Two of these stand upright in the nose of an FPV aircraft and carry its camera between them. Sizes are from the camera's pivot, aft and up, in mm.

- The plates above and below have their facing sides at +10 and -10. The upper, 2 thick, has slots 2.7 x 4.7 centred 9.75 and 18.25 aft. The lower, 3 thick, has one of 2.7 x 6.7 at 14.25 aft. The lower plate ends 0.3 ahead of the pivot.
- A soft bush is pressed in from the camera's side and must not turn. It has an oval boss, 8.7 wide and 11.2 high, on the pivot, and a 2.4 pin 10.7 aft.
- The lens tip lies 10.2 ahead of the pivot and the lens's rim, 14 across, 7.6 ahead; they swing from level to 40° up. Neither may touch flat ground when the aircraft, its propellers off, rests on its nose, with 8 N on each cheek.
- 24,000 a year, for outdoor use.

A flat piece does all of this, so it is drilled and routed from 2.5 mm phenolic laminate, which leaves 0.1 mm of play on each face in the slots. The same piece serves both sides.

Two tabs above and one below lock it between the plates. Their roots have 1.5 mm drilled reliefs, so the straight edges seat fully on the plates.

The front edge follows the lens's swing. It stands 1.0 mm beyond the tip when the camera is level. The rim swings 10.33 mm from the pivot and the slanted edge lies at 11.31, so there too the cheeks meet flat ground first by 1.0 mm. This sets the slanted edge's upper corner 6 mm ahead of the pivot. With the corner at 4 mm the edge would lie at 10.46, only 0.1 mm beyond the rim. That is too little: the routed edge can be 0.1 mm off and the camera can shift as much in its soft bushes, so the rim might touch. Below, a chin drops 2 mm in front of the lower plate.

The bush's window is 8.5 x 11 mm and the pin's hole 2.2 mm, each 0.2 mm under the bush's size. The soft material is squeezed in, and the oval and the pin together keep it from turning when the camera is tilted.

CAD program (CadQuery, mm):

```python
"""Camera cheek. Flat, with the camera's pivot at the origin; x runs aft, y up."""

import math
import cadquery as cq

MIDDLE_T = 3
TOP_T = 2
CHEEK_T = 2.5
BAY_H = 20
RELIEF_D = 1.5
TOP_TABS, LOWER_TABS = [(-118.5, -114), (-110, -105.5)], [(-115, -108.5)]
CHEEK_NOSE = [(-126.8, -BAY_H / 2, 0), (-126.8, -12, 0.5), (-132, -12, 2), (-137.4, -5.5, 8), (-137, 5, 10), (-132, BAY_H / 2, 4)]
CHEEK_REAR, CHEEK_WINDOW = -103.5, (8.5, 11)
CAMERA_Y = -126
CAMERA_BACK = 7
BUSH_SQUEEZE = 0.2  # the bush's boss and pin are this much larger than their holes
TILT_RANGE = 40
STOP_D = 2.4
STOP_R = (CAMERA_BACK + STOP_D / 2) / math.cos(math.radians(TILT_RANGE))


def tabs(spans, edge, rise):
    return [p for y0, y1 in spans for p in ((y0, edge), (y0, edge + rise), (y1, edge + rise), (y1, edge))]


top, low = BAY_H / 2, -BAY_H / 2
above, below = tabs(TOP_TABS, top, TOP_T), tabs(LOWER_TABS, low, -MIDDLE_T)
corners = [*CHEEK_NOSE, *above, (CHEEK_REAR, top), (CHEEK_REAR, low), *below[::-1]]

part = cq.Workplane("XY").polyline([(y - CAMERA_Y, z) for y, z, *_ in corners]).close().extrude(CHEEK_T)
for y, z, r in CHEEK_NOSE:
    if r:
        corner = cq.selectors.NearestToPointSelector((y - CAMERA_Y, z, CHEEK_T / 2))
        part = part.edges("|Z").edges(corner).fillet(r)

reliefs = [(y - CAMERA_Y, z) for y, z, *_ in (CHEEK_NOSE[0], *above, *below) if z in (top, low)]
openings = (
    cq.Workplane("XY")
    .pushPoints(reliefs)
    .circle(RELIEF_D / 2)
    .pushPoints([(0, 0)])
    .slot2D(CHEEK_WINDOW[1], CHEEK_WINDOW[0], 90)
    .pushPoints([(STOP_R, 0)])
    .circle((STOP_D - BUSH_SQUEEZE) / 2)  # for the bush's pin
    .extrude(CHEEK_T)
)

result = part.cut(openings)
```
